In the roller brake of a prosthetic hand, this piece takes up to 1.0 N m from the gear motor, pushes the wedged rollers free in either direction, and only then turns the cam. From a fixed shoulder at z = 0, the motor's 6 mm shaft with flats 4 mm apart ends at 2.85 mm, the cam, a bar 6.2 mm wide, lies from 3.0 to 6.2 mm, and a bearing starts at 6.2 mm, all in a hardened bore of 12.02 mm. Four rollers of 2 mm diameter sit 5.0 mm from the axis, 28° either side of the cam's long axis at both ends; it runs in grease, and 1,500 are needed a year.

The order of events sets the shape: rollers first, cam second. A slot 7.2 mm wide leaves two jaws astride the cam. Each roller's edge lies 5.0 × sin 28° + 1 = 3.35 mm from the middle, so a jaw at 3.6 clears it by 0.25. The cam's flank is 0.5 away and is reached later.

The body is 11.6 mm across, which turns freely in the bore, and runs from z = 0.1 to 6.0, between shoulder and bearing. The slot's floor at 2.9 leaves 2.8 mm on the shaft, with a bore broached to its two flats. At 1.0 N m the flats' edges press with about 110 MPa.

That load, and the knocks of the jaws on rollers and cam, call for tough steel. I turn the driver from heat-treated 42CrMo4 bar and slot it, with no hardening to distort it. Chamfers of 0.5 mm at the jaws' mouth let it slip over the sprung rollers in assembly.

The part in CadQuery (millimetres):

```python
"""Backlock driver. Its two jaws stand 0.25 clear of the wedged rollers; they push these free, then drive the cam.

The fixed shoulder lies at z = 4.5 here, so each z is 4.5 more than its height above the shoulder.
"""

import cadquery as cq

LEAD_IN = 0.3
DRIVE_SHAFT_D, DRIVE_FLATS = 6, 4
DRIVER_D, DRIVER_W, DRIVER_SLOT, JAW_LEAD_IN = 11.6, (4.6, 10.5), 7.2, 0.5
CAM_W = (7.5, 10.7)


def flatted(diameter, across_flats):
    """A round with a flat on +X and on -X."""
    return cq.Sketch().circle(diameter / 2).rect(across_flats, 2 * diameter, mode="i")


DRIVE_HOLE = (DRIVE_SHAFT_D + 0.1, DRIVE_FLATS + 0.1)

half, floor, top = DRIVER_SLOT / 2, CAM_W[0] - 0.1, DRIVER_W[1]
slot = (
    cq.Workplane("XZ")
    .polyline([
        (-half, floor),
        (half, floor),
        (half, top - JAW_LEAD_IN),
        (half + JAW_LEAD_IN, top),
        (-half - JAW_LEAD_IN, top),
        (-half, top - JAW_LEAD_IN),
    ])
    .close()
    .extrude(DRIVER_D, both=True)
)
drive_hole = cq.Workplane("XY").placeSketch(flatted(*DRIVE_HOLE)).extrude(top)

driver = (
    cq.Workplane("XY", origin=(0, 0, DRIVER_W[0]))
    .circle(DRIVER_D / 2)
    .extrude(DRIVER_W[1] - DRIVER_W[0])
    .faces("<Z or >Z")
    .edges()
    .chamfer(LEAD_IN)
    .cut(slot)
    .cut(drive_hole)
)

result = driver
```
